Design the fixed half of a robot wrist, 800 a year, for a 45 kg load and 560 N m peak about the tilt axis. The wrist centre is the datum, with x forward and y along the tilt axis. At x = -142 it meets the forearm's 120 mm flange, which has an 80 mm spigot 4 long and twelve M8 screws on 103, in threes 17° apart about 70°, 160°, 250° and 340° from y toward z. A shaft cartridge of 58 mm enters from there, seats at x = -130 with a 79 x 7 flange, held by four M4 screws on 68 at 45° to y and z, and reaches x = -48. At y = -52 it meets a 112 mm reducer output with eight M8 threads on 98, in fours 20° apart about 80° and 280° from x toward z. On the other side it carries a 40 mm seal sleeve and bearing from y = 51 to 75. A cross shaft runs inside in two 12 x 28 x 8 bearings, at y = 32 to 40 and 69 to 77. The tilting half swings ±125°, leaving 78 mm of height between x = -100 and -40 where y is between -56 and 48. Bevel gears run in grease at the centre; the one on the cartridge's shaft is 53 mm across its teeth, at x = -24.

Two crossing bores full of gears make this a cored shape, and it hangs at the end of the arm, so it is sand cast in A356 and milled from three sides.

The neck is 84 x 72 mm. That fits the 78 mm left by the swing, and keeps 7 mm of wall above and below the 58 mm cartridge bore. The gear room is bored to 66 inside an 80 mm core, again 7 mm of wall.

The cartridge ends at x = -48, but its 58 mm bore runs on to x = -15, into the gear room. If it stopped at x = -46, the cartridge's 53 mm gear would turn beyond it in the 55 mm cored hole, with 1 mm of room above and below. A sand core can shift by more than that, and the gear would rub. The longer bore gives the gear 2.5 mm and leaves the 7 mm of wall.

On the reducer side the core widens to a 120 mm flange. Its eight screws are put in from the core side, outside the gear room, and carry 560 / 0.049 / 8 = 1.4 kN each at peak. Opposite, a 40 mm hub carries the sleeve and outer bearing on its outside and a cross-shaft bearing inside, with 6 mm of metal between.

An 80 mm counterbore, 12 deep, takes both the forearm's spigot and the cartridge's flange. Two plugged ports let grease in and out.

The part in CadQuery (millimetres):

```python
"""Wrist body."""

import math
import cadquery as cq


def spot(side, level, u=0, v=0):
    origin, x_dir, normal = {"X": ((level, u, v), (0, 1, 0), (1, 0, 0)), "Y": ((u, level, v), (1, 0, 0), (0, 1, 0)), "Z": ((u, v, level), (1, 0, 0), (0, 0, 1))}[side[1]]
    return cq.Plane(origin, x_dir, cq.Vector(normal) * (1 if side[0] == "+" else -1)).location


def spots(side, level, points):
    return [spot(side, level, u, v) for u, v in points]


def polar(radius, angle):
    return radius * math.cos(math.radians(angle)), radius * math.sin(math.radians(angle))


def circle_of(diameter, number, first=0):
    return [polar(diameter / 2, first + 360 * k / number) for k in range(number)]


def clusters(diameter, middles, offsets):
    return [polar(diameter / 2, a + b) for a in middles for b in offsets]


FLIP = cq.Location((0, 0, 0), (1, 0, 0), 180)
PITCH = {4: 0.7, 8: 1.25}
FINE_PITCH = {8: 1}  # plugs, glands and air fittings
CLEARANCE_D = {4: 4.5, 8: 9}  # ISO 273
HARD_WASHERS = {8: (8.4, 15, 1.6)}  # bore, outside, thickness
WASHER_SEAT_D = {8: 16}
LEAD_IN = 0.5
SPOT_FACE = 1.6
DRILL_POINT = 0.3  # of the diameter, at 118 degrees
SEAT_PLAY = 0.015
BOND = 0.03  # play for a retaining compound that a puller can break
PLUG_M = 8


class Cut:
    """Like holes. kind: drill, tap, spotface, bore (a round room) or seat (a bore that fits); above: metal cleared over the place;
    drilled: how far the hole under a thread goes on."""

    def __init__(self, kind, places, d, depth, above=0, fine=False, drilled=0):
        self.kind = kind
        self.places = places
        self.d = d
        self.depth = depth
        self.above = above
        self.fine = fine
        self.drilled = drilled

    @property
    def pitch(self):
        return (FINE_PITCH if self.fine else PITCH)[self.d]


def pilot_seat(place, d, depth):
    return Cut("seat", [place], d + SEAT_PLAY, depth)


def grease_ports(places, depth, m=PLUG_M):
    return Cut("tap", places, m, m + 3, above=1, fine=True, drilled=depth)


class Bolts:
    """A pattern of socket screws. The places lie on the tapped face; grip is what lies between it and the heads, or their hardened washers."""

    def __init__(self, places, m, grip, length, washers=False):
        self.places = places
        self.m = m
        self.grip = grip
        self.length = length
        self.washers = washers

    @property
    def head_level(self):
        return self.grip + (HARD_WASHERS[self.m][2] if self.washers else 0)

    def faces(self):
        return [p * cq.Location((0, 0, self.grip)) for p in self.places]

    def taps(self, through=0):
        return Cut("tap", self.places, self.m, max(through, self.length - self.head_level) + math.ceil(2 * PITCH[self.m]))

    def holes_from_joint(self):
        return Cut("drill", [p * FLIP for p in self.places], CLEARANCE_D[self.m], self.grip + 1)

    def seats(self, above):
        return Cut("spotface", self.faces(), WASHER_SEAT_D[self.m], 0, above)


FOREARM_LENGTH = 1295
BEARINGS = {"6808": (40, 52, 7), "6001": (12, 28, 8)}
WRIST_PILOT_D = 80
FOREARM_SPIGOT = 4
WRIST_FLANGE_D = 120
FRONT_FLANGE_START = 1135
FOREARM_END = 1153
WRIST_JOINT = FOREARM_END - FOREARM_LENGTH
WRIST_CLUSTERS = (70, 160, 250, 340)
WRIST_BOLTS = Bolts(spots("-X", WRIST_JOINT, clusters(103, WRIST_CLUSTERS, (-17, 0, 17))), 8, FOREARM_END - FRONT_FLANGE_START - SPOT_FACE, 35, washers=True)
WRIST_FLANGE_END, WRIST_NECK, WRIST_CORE_D, WRIST_ROOM_D = -127, (84, 72), 80, 66
NECK_TAPS = Cut("tap", spots("+Y", WRIST_NECK[0] / 2, [(-58, -10), (-58, 10)]), 4, 6)
J5_CARRIER_FACE = -52
J5_FLANGE_INSIDE = -38
J5_CARRIER_D = 112
J5_CARRIER_BOLTS = Bolts(spots("+Y", J5_CARRIER_FACE, clusters(98, (80, 280), (-30, -10, 10, 30))), 8, J5_FLANGE_INSIDE - J5_CARRIER_FACE - SPOT_FACE, 25, washers=True)
CARTRIDGE_D = 58
CARTRIDGE_FLANGE_T = 7
CARTRIDGE_BOLT_CIRCLE = 68
CARTRIDGE_SEAT_X = WRIST_JOINT + FOREARM_SPIGOT + 1 + CARTRIDGE_FLANGE_T  # its flange lies sunk in the bore that takes the forearm's spigot
CARTRIDGE_BORE_END = -15  # in the gear room, so that the bevel gear turns clear of the cored wall
CARTRIDGE_BOLTS = Bolts(spots("-X", CARTRIDGE_SEAT_X, circle_of(CARTRIDGE_BOLT_CIRCLE, 4, 45)), 4, 3, 10)
CROSS_BEARINGS_Y = (32, 69)
CROSS_BORE_D = 22
WAVE_WASHER_HEIGHT = 1.4
GEAR_CASE_FACE = 68
WRIST_HUB_END = 77
SEAL_SLEEVE_LENGTH = 17
WRIST_HUB_START = GEAR_CASE_FACE - SEAL_SLEEVE_LENGTH
J5_PORTS = [spot("+Z", WRIST_CORE_D / 2, 0, 14), spot("-Z", -WRIST_CORE_D / 2, 0, -14)]


def spun(profile, place=cq.Location()):
    """An outline of corners (radius, z) and rounded corners (radius, z, rounding), revolved about the z of a place."""
    sketch = cq.Workplane("XZ").moveTo(*profile[0])
    for before, p, after in zip(profile, profile[1:], profile[2:] + profile[:1]):
        if len(p) == 2:
            sketch = sketch.lineTo(*p)
            continue
        corner = cq.Vector(*p[:2])
        a, b = ((cq.Vector(*q[:2]) - corner).normalized() for q in (before, after))
        half = a.getAngle(b) / 2
        start, end = (corner + way * (p[2] / math.tan(half)) for way in (a, b))
        middle = corner + (a + b).normalized() * (p[2] / math.sin(half) - p[2])
        sketch = sketch.lineTo(start.x, start.y).threePointArc((middle.x, middle.y), (end.x, end.y))
    return sketch.close().revolve(360, (0, 0), (0, 1)).val().moved(place)


def tap_drill(cut):
    """Diameter and full depth of the hole under a thread."""
    return {6.75: 6.8}.get(cut.d - cut.pitch, cut.d - cut.pitch), max(cut.drilled, cut.depth + math.ceil(2 * cut.pitch))


def cutters(*cuts):
    """The solids that drills, taps and boring tools take out."""
    solids = []
    for cut in cuts:
        r, z = cut.d / 2, -cut.depth
        if cut.kind == "tap":
            core, deep = tap_drill(cut)
            wall = [(r, cut.above), (r, z), (core / 2, z), (core / 2, -deep), (0, -deep - DRILL_POINT * core)]
        elif cut.kind == "drill":
            wall = [(r, cut.above), (r, z), (0, z - DRILL_POINT * cut.d)]
        elif cut.kind == "seat":
            wall = [(r + LEAD_IN, 0), (r, -LEAD_IN), (r, z), (0, z)]
        else:
            wall = [(r, cut.above), (r, z), (0, z)]
        tool = spun([(0, cut.above), *wall])
        solids += [tool.moved(place) for place in cut.places]
    return solids


def bearing_seat(place, size, end_float=0):
    return Cut("seat", [place], BEARINGS[size][1] + BOND, BEARINGS[size][2] + end_float)


WRIST_BODY_CUTS = [
    Cut("seat", [spot("-X", WRIST_JOINT)], WRIST_PILOT_D, CARTRIDGE_SEAT_X - WRIST_JOINT), Cut("seat", [spot("-X", CARTRIDGE_SEAT_X)], CARTRIDGE_D, CARTRIDGE_BORE_END - CARTRIDGE_SEAT_X),
    WRIST_BOLTS.taps(WRIST_FLANGE_END - WRIST_JOINT),
    pilot_seat(spot("-Y", J5_CARRIER_FACE - 2), J5_CARRIER_D, 2),
    Cut("bore", [spot("-Y", J5_CARRIER_FACE)], WRIST_ROOM_D, CROSS_BEARINGS_Y[0] - J5_CARRIER_FACE),
    bearing_seat(spot("-Y", CROSS_BEARINGS_Y[0]), "6001"), J5_CARRIER_BOLTS.holes_from_joint(), J5_CARRIER_BOLTS.seats(3), CARTRIDGE_BOLTS.taps(),
    Cut("drill", [spot("+Y", WRIST_HUB_END)], CROSS_BORE_D, 48), bearing_seat(spot("+Y", WRIST_HUB_END), "6001", WAVE_WASHER_HEIGHT)]
WRIST_BODY_PORTS = [grease_ports(J5_PORTS, PLUG_M), NECK_TAPS]


def wrist_body_casting():
    (w, h), hub = WRIST_NECK, (BEARINGS["6808"][0] - BOND) / 2
    flange = spun([(0, WRIST_JOINT), (WRIST_FLANGE_D / 2, WRIST_JOINT), (WRIST_FLANGE_D / 2, WRIST_FLANGE_END, 3), (45, WRIST_FLANGE_END, 2), (43, -116, 6), (34, -102), (0, -102)], spot("+X", 0))
    neck = cq.Workplane("YZ", origin=(WRIST_FLANGE_END, 0, 0)).rect(w, h).extrude(-WRIST_FLANGE_END).edges("|X").fillet(24)
    core = spun([(0, J5_CARRIER_FACE - 2), (60, J5_CARRIER_FACE - 2), (60, J5_FLANGE_INSIDE, 3), (WRIST_CORE_D / 2, J5_FLANGE_INSIDE, 1), (WRIST_CORE_D / 2, 45, 10), (24, 45, 4),
                 (23.5, WRIST_HUB_START), (hub, WRIST_HUB_START), (hub, WRIST_HUB_END), (0, WRIST_HUB_END)], spot("+Y", 0))
    pad = (
        cq.Workplane("XZ", origin=((-96 - 65) / 2, 0, 0))
        .rect(96 - 65, 44)
        .extrude(-(w / 2 + 2))
        .edges("|Y").fillet(3)
        .faces(">Y").edges().fillet(1)
    )
    cored = cq.Workplane("YZ", origin=(WRIST_JOINT, 0, 0)).circle(55 / 2).extrude(-WRIST_JOINT)
    return cq.Workplane(obj=flange).union(neck).union(cq.Workplane(obj=core)).union(pad).cut(cored)


casting = wrist_body_casting()
cuts = WRIST_BODY_CUTS + WRIST_BODY_PORTS

result = cq.Workplane(obj=casting.val().cut(*cutters(*cuts)))
```
